This is the target that tells a router's control where its gantry is, one at each end of the travel. It hangs from the flat underside of a frame tube by two M3 screws, 8 mm apart along the travel. An inductive switch with a 14 mm sensing face rides past on the gantry, 82 mm below that underside, and detects steel up to 5 mm away. With the gantry on its end buffer, the middle of the sensing face is 50 mm from the middle of the screws; it may go 5 mm further. The switching point must be adjustable by a couple of millimetres. The place is dusty, and 600 are needed a year.

Half the switch's range is a safe gap, so the target's lower face hangs 79.5 mm below the tube and passes 2.5 mm over the switch.

One strip of 1.5 mm DC01 steel, 14 mm wide like the sensing face, is laser-cut and bent twice into a crank: a foot, an upright web and a target arm. The arm's tip lies 55 mm from the screws, 5 mm past the sensing spot at the buffer, so the switch has already tripped when the gantry gets there. The web stands 18 mm from the screws. The whole flag stays above the switch, so an overrun can't strike it.

Both screws share one slot, 17 x 3.4 mm. It lets the flag slide 3 mm each way to set the switching point, and two screws keep it from turning. Zinc plating protects the cut edges.

The model, in OpenSCAD:

```openscad
// Y flag, drawn upside down: z = 0 is the tube's underside and z points down from it; x runs from the middle of the screws toward the arm's tip.

$fn = 96;

CLEARANCE_3 = 3.4;
TABLE_Z = 750;
PLANK_T = 20;
DECK_Z = TABLE_Z - PLANK_T;
BEARER = [60, 40, 4];
SHEET = 1.5;
SWITCH = [30.5, 18, 10];
SWITCH_GAP = 2.5;
FLAG_W = 14;
Y_FLAG_L = 55;
TIE = [100, 40, 3];
TIE_Z = 578;
TIE_TOP = TIE_Z + TIE[1] / 2;

height = DECK_Z - BEARER[1] - TIE_TOP - SWITCH[2] - SWITCH_GAP;
length = Y_FLAG_L;

foot_start = -12;
web_x = 18; // the upright's face toward the arm's tip
slot_l = 17;
eps = 0.01;

// Points of an arc about c, from angle a to angle b.
function arc(c, r, a, b, n = $fn / 4) =
    [for (i = [0:n]) c + r * [cos(a + (b - a) * i / n), sin(a + (b - a) * i / n)]];

// The section of the bent sheet; the inside radius of each bend is the sheet's thickness.
module section() {
    r = SHEET;
    low = [web_x - SHEET - r, SHEET + r];
    high = [web_x + r, height - SHEET - r];
    polygon(concat(
        [[foot_start, 0]],
        arc(low, r + SHEET, -90, 0),
        arc(high, r, 180, 90),
        [[length, height - SHEET], [length, height]],
        arc(high, r + SHEET, 90, 180),
        arc(low, r, 0, -90),
        [[foot_start, SHEET]]
    ));
}

module slot(l, d, h) {
    hull()
        for (x = [-1, 1] * (l - d) / 2)
            translate([x, 0, 0]) cylinder(d = d, h = h);
}

difference() {
    rotate([90, 0, 0])
        linear_extrude(FLAG_W, center = true) section();
    translate([0, 0, -eps])
        slot(slot_l, CLEARANCE_3, SHEET + 2 * eps);
}
```
